A light barrier watches the height of a slit in the balance's lever. If it drifts against the slit, the zero shifts. We need a holder that carries it from the fixed leg of the aluminium flexure block.

Measure from the middle of the leg's rear face, at the height of its two M3 threads, which lie 0.6 and 6.6 mm to the left. The barrier weighs 1 g and is 12 mm wide, 6 mm deep and 8 mm high. Its left side stands 5.7 mm to the right, its middle 21 mm behind the face, and it reaches 4 mm up and 4 mm down. The slit lies 1.5 mm below the threads. The assembler must be able to shift the barrier 0.3 mm up or down to find the null.

A steel hood lies 4.8 mm below the threads, a circuit board 6 mm above. Make 4,000 a year for indoor use.

The barrier hangs beside and behind two screws, so an angle is all it takes: one leg on the block, the other reaching back. I saw slices from 25 x 20 x 3 mm aluminium angle, 6061-T6, and drill them in a jig.

The long leg ends 25 mm behind the block, 1 mm past the barrier, which is bonded to it by its whole left side. The slice is 8 mm long, as high as the barrier. That leaves 0.8 mm over the hood and 2 mm under the board.

The holes are 3.6 mm for M3 screws, which gives the 0.3 mm of adjustment each way. The first lies 6.3 mm from the outside of the long leg, so a 5.5 mm screw head clears that leg by about 0.5 mm.

The screws sit at mid-height, only 1.5 mm from the slit's level. Over that distance the holder grows by 1.5 x 0.000023 mm, or 0.035 µm, per kelvin.

The model, in CadQuery:

```python
"""Sensor holder. Carries the light barrier from the fixed leg, so that it rises with the slit as the aluminium warms.

The origin lies 5.7 mm to the right of the brief's datum and 4 mm above it; X points left, Y to the rear and Z down.
"""

import cadquery as cq

barrier = (12, 6, 8)
holder, holder_holes, holder_hole_d = (20, 25, 3), (6.3, 12.3), 3.6  # an angle on the fixed leg; its holes leave room to set the null

w, h, t = holder

holes = (
    cq.Workplane("XZ")
    .pushPoints([(u, barrier[2] / 2) for u in holder_holes])
    .circle(holder_hole_d / 2)
    .extrude(-t)
)

angle = (
    cq.Workplane("XY")
    .polyline([(0, 0), (w, 0), (w, t), (t, t), (t, h), (0, h)])
    .close()
    .extrude(barrier[2])
    .cut(holes)
)

result = angle
```
